Please design the gear on the motor shaft of a robot's base axis.

The shaft is 22 mm in diameter and 45 mm long from the motor's face, with a 6 mm key. The motor's pilot takes up the first 6 mm. The mating gear has 75 teeth of module 2, 20° pressure angle, and is hardened, its teeth thinned by 0.12 mm for play. It is 18 mm wide, its lower face level with the shaft's end, and its axis is 100 mm from the motor's.

Motor and gear are lowered together through a 60 mm bore, so everything must pass that.

Peak torque is 21.5 N m, both ways, with constant reversing; top speed is 3,000 rpm. It runs in grease. Play between the teeth shows up at the tool, so keep it small. The gear must not creep along the shaft. We build 400 arms a year, with one in each.

The centres fix the tooth count: 100 = 2 × (75 + z)/2, so z = 25. The tip circle is then 54 mm and passes the 60 mm bore with 3 mm all round.

The tooth force is 21.5/0.025 = 860 N. Bending is mild, 860/(18 × 2 × 0.34) = 70 MPa, but the flanks reverse all day against a hardened gear. So the blank is turned from 16MnCr5, the teeth are hobbed and case-hardened, and the bore is ground to run true.

- The teeth are 20 mm wide, so they cover the 18 mm gear with its lower face level.
- They are thinned by only 0.12 mm for play. The mating gear's are thinned as much, which makes 0.24 mm between the teeth at the pitch circle.
- A 40 mm hub carries on to 38 mm overall and ends 1 mm short of the motor's pilot. The long bore steadies the gear on the shaft and leaves 6 mm of metal over the keyway.
- An M6 set screw in the hub, a quarter turn from the key, stops it creeping. It is tightened before the motor goes in.

CAD program (CadQuery, mm):

```python
"""J1 pinion. Its lower face, level with the shaft's end, lies on z = 0; the motor is toward +z."""

import math
import cadquery as cq

EDGE = 0.5  # chamfer on turned edges


def polar(radius, angle):
    return radius * math.cos(math.radians(angle)), radius * math.sin(math.radians(angle))


SHAFT = 22
KEY = 6
KEY_RISE = {4: 1.5, 6: 2.5, 8: 3}  # DIN 6885: how far a key stands above its shaft
KEY_ROOM = 0.3
MODULE = 2
PINION_TEETH = 25
BACKLASH = 0.12
PRESSURE_ANGLE = 20
PINION_WIDTH = 20
PINION_LENGTH = 38
HUB = 40
SET_SCREW = 6
SET_SCREW_Z = 30


def keyway(bore_d, key, start, end):
    """A DIN 6885 keyway on the +x side of a bore."""
    return (
        cq.Workplane("XY", origin=(0, 0, start))
        .box(bore_d / 2 + KEY_RISE[key] + KEY_ROOM, key, end - start, centered=(False, True, False))
    )


def tooth_gaps(teeth, length):
    """The gaps between involute teeth; a tooth stands on +x."""
    pitch, angle = MODULE * teeth / 2, math.radians(PRESSURE_ANGLE)
    base, root, tip = pitch * math.cos(angle), pitch - 1.25 * MODULE, pitch + 1.2 * MODULE

    def half_gap(r):
        a = math.acos(min(base / r, 1))
        return math.degrees((math.pi * MODULE / 2 + BACKLASH) / (2 * pitch) + math.tan(a) - a - math.tan(angle) + angle)

    start = max(base, root + 0.35 * MODULE)
    flank = [(r, half_gap(r)) for r in (start + (tip - start) * k / 5 for k in range(6))]
    foot = (root, half_gap(start) * 0.4)
    left = [polar(r, a) for r, a in flank]
    right = [polar(r, -a) for r, a in reversed(flank)]
    gap = (
        cq.Workplane("XY")
        .moveTo(*polar(foot[0], -foot[1]))
        .lineTo(*polar(*foot))
        .radiusArc(left[0], 0.55 * MODULE)
        .spline(left[1:], includeCurrent=True)
        .lineTo(*right[0])
        .spline(right[1:], includeCurrent=True)
        .radiusArc(polar(foot[0], -foot[1]), 0.55 * MODULE)
        .close()
        .extrude(length)
        .val()
    )
    return cq.Workplane("XY").newObject(
        [gap.rotate(cq.Vector(0, 0, 0), cq.Vector(0, 0, 1), (k + 0.5) * 360 / teeth) for k in range(teeth)]
    )


tip_r, hub_r, bore_r = MODULE * (PINION_TEETH + 2) / 2, HUB / 2, SHAFT / 2

pinion = (
    cq.Workplane("XZ")
    .polyline([
        (bore_r + EDGE, 0),
        (tip_r - EDGE, 0),
        (tip_r, EDGE),
        (tip_r, PINION_WIDTH - EDGE),
        (tip_r - EDGE, PINION_WIDTH),
        (hub_r, PINION_WIDTH),
        (hub_r, PINION_LENGTH - EDGE),
        (hub_r - EDGE, PINION_LENGTH),
        (bore_r + EDGE, PINION_LENGTH),
        (bore_r, PINION_LENGTH - EDGE),
        (bore_r, EDGE),
    ])
    .close()
    .revolve(360, (0, 0, 0), (0, 1, 0))
)
pinion = pinion.cut(tooth_gaps(PINION_TEETH, PINION_WIDTH))
pinion = pinion.cut(keyway(SHAFT, KEY, 0, PINION_LENGTH))

set_screw = cq.Workplane("XZ", origin=(0, 0, SET_SCREW_Z)).circle(SET_SCREW / 2).extrude(-HUB)

result = pinion.cut(set_screw)
```
